A drone's stabilised camera, about 45 g with its motors, hangs from this part, which itself rests on four soft dampers. Taking the yaw axis at the part's underside as datum, the dampers have 2.6 mm necks 17 mm to each side, 3 mm ahead and 16 mm behind; the yaw motor hangs below on two M1.6 screws 4.4 mm to each side, with wires through its 3 mm bore, and a circuit board lies 2.2 mm up on 1.7 mm screws 13 mm to each side and 31.5 mm behind, with flat cables dropping from it 24 to 28 mm behind. The motor turns a bracket whose flat back, 15.2 mm wide, is 8.8 mm behind the axis and begins about 10 mm down; it needs 25° of free travel each way, then a stop against 6 mN m, in 30,000 drones a year.

The loads are small, but five neighbours meet here, so one moulding in glass-filled nylon replaces a plate with added pillars and a stop pin.

The plate is 1.2 mm thick. Two cross bars 6.2 mm wide end in rounded ears with 2.6 mm holes, through which the dampers' heads are pulled. An 18 mm wide middle joins them and carries the motor.

A tail widens to 32 mm for the board. Its two bosses stand 1 mm above the plate to the board's level and 2 mm below it, which gives the screws enough thread. A window of 14 x 9 mm lets the flat cables drop.

The stop is one 3 mm peg, 11.5 mm behind the axis and 11.6 mm long. The bracket's flat back meets it at 28° on either side, so a single peg ends both directions. At a lever of 5.4 mm, 6 mN m presses it with only 1.1 N.

CAD program (FreeCAD, mm):

```python
"""Damping plate. Four ears for the dampers, the yaw motor's seat, the lug that the yaw arm's back meets at both ends of its travel, and a tail for the gimbal board.

Drawn where it sits in the drone, y rearward: the brief's datum, the yaw axis at the underside, is at x = 0, y = -107.5, z = 69.6."""

import math
import FreeCAD as App
import Part
from FreeCAD import Vector

WALL = 1.2
DRAFT = 1.0
RIB_DRAFT = 0.7
BOSS = 3.8
PILOT = 1.35
GIMBAL_Y, GIMBAL_Z = -122, 41  # where pitch meets roll
YAW_BACK = 14.5  # yaw axis behind the pitch axis
DAMPERS = [(17, -110.5), (17, -91.5)]
DAMPER_NECK = 2.6
YOKE_BACK = 15.6
YAW_STOP = 28
YAW_LUG = (3, 17)
GIMBAL_MOTOR_H = 6.5
GIMBAL_MOTOR_BORE = 3
GIMBAL_BOLTS = 4.4
YAW_ARM_T = 1.2
YAW_ARM_TOP = 22.1
YAW_Y, YAW_ARM_Y = GIMBAL_Y + YAW_BACK, YOKE_BACK + GIMBAL_MOTOR_H  # the yaw axis, and the face that carries the roll motor
PLATE_Z = GIMBAL_Z + YAW_ARM_TOP + GIMBAL_MOTOR_H  # underside of the damping plate
GIMBAL_BOARD = (16, -87, -65, 71.8, 0.8)
GIMBAL_BOARD_SCREWS = [(13, -76)]


def tan(degrees):
    return math.tan(math.radians(degrees))


def both(places):
    """Each place, and its mirror image on the other side."""
    return [(side * x, y) for x, y in places for side in (1, -1)]


def upright(shape):
    """The vertical edges of a shape."""
    return [e for e in shape.Edges if e.BoundBox.ZLength > WALL / 2]


def slot(x, y, d):
    """A plate with round ends, d across, centred at -x and x."""
    r = d / 2
    a, b = Vector(-x, y - r, PLATE_Z), Vector(x, y - r, PLATE_Z)
    c, e = Vector(x, y + r, PLATE_Z), Vector(-x, y + r, PLATE_Z)
    wire = Part.Wire([
        Part.LineSegment(a, b).toShape(),
        Part.Arc(b, Vector(x + r, y, PLATE_Z), c).toShape(),
        Part.LineSegment(c, e).toShape(),
        Part.Arc(e, Vector(-x - r, y, PLATE_Z), a).toShape(),
    ])
    return Part.Face(wire).extrude(Vector(0, 0, WALL))


def posts(places, d, z0, z1, draft=RIB_DRAFT):
    """Round bosses, d across at z0 and narrowing toward z1."""
    h = abs(z1 - z0)
    direction = Vector(0, 0, 1 if z1 > z0 else -1)
    return [Part.makeCone(d / 2, d / 2 - h * tan(draft), h, Vector(x, y, z0), direction) for x, y in places]


def holes(places, d, z0, z1):
    return [Part.makeCylinder(d / 2, z1 - z0, Vector(x, y, z0)) for x, y in places]


ROLL_SCREWS = both([(GIMBAL_BOLTS, 0)])

(x, front), (_, rear) = DAMPERS
top = PLATE_Z + WALL
screw_y = GIMBAL_BOARD_SCREWS[0][1]

seat = Part.makeBox(18, rear - front, WALL, Vector(-9, front, PLATE_Z))

half = [(9, rear), (16, screw_y - 5), (16, screw_y + 3)]
points = half + [(-px, py) for px, py in reversed(half)]
points = [Vector(px, py, PLATE_Z) for px, py in points]
tail = Part.Face(Part.makePolygon(points + points[:1])).extrude(Vector(0, 0, WALL))
tail = tail.makeFillet(2, [e for e in upright(tail) if e.CenterOfMass.y > screw_y])

window = Part.makeBox(14, 9, WALL, Vector(-7, (rear + screw_y) / 2 + 1.5 - 4.5, PLATE_Z))
window = window.makeFillet(2, upright(window))

plate = slot(x, front, 6.2).multiFuse([slot(x, rear, 6.2), seat, tail]).removeSplitter()
plate = plate.cut(window)

reach = YAW_ARM_Y + YAW_ARM_T - YAW_BACK + YAW_LUG[0] / 2 - (PLATE_Z - GIMBAL_Z - YAW_LUG[1] - 2) * tan(DRAFT)
bosses = posts(both(GIMBAL_BOARD_SCREWS), BOSS + 0.2, top, GIMBAL_BOARD[3])
bosses += posts(both(GIMBAL_BOARD_SCREWS), BOSS + 0.2, PLATE_Z, PLATE_Z - 2)
bosses += posts([(0, YAW_Y + reach / math.cos(math.radians(YAW_STOP)))], YAW_LUG[0], PLATE_Z, GIMBAL_Z + YAW_LUG[1], draft=DRAFT)
plate = plate.multiFuse(bosses).removeSplitter()

cuts = holes(both(GIMBAL_BOARD_SCREWS), PILOT, PLATE_Z - 2, GIMBAL_BOARD[3])
cuts += holes(both(DAMPERS), DAMPER_NECK, PLATE_Z, top)
cuts += holes([(sx, YAW_Y) for sx, _ in ROLL_SCREWS], 1.8, PLATE_Z, top)
cuts += holes([(0, YAW_Y)], GIMBAL_MOTOR_BORE, PLATE_Z, top)
plate = plate.cut(cuts).removeSplitter()

result = plate
Part.show(result)
```
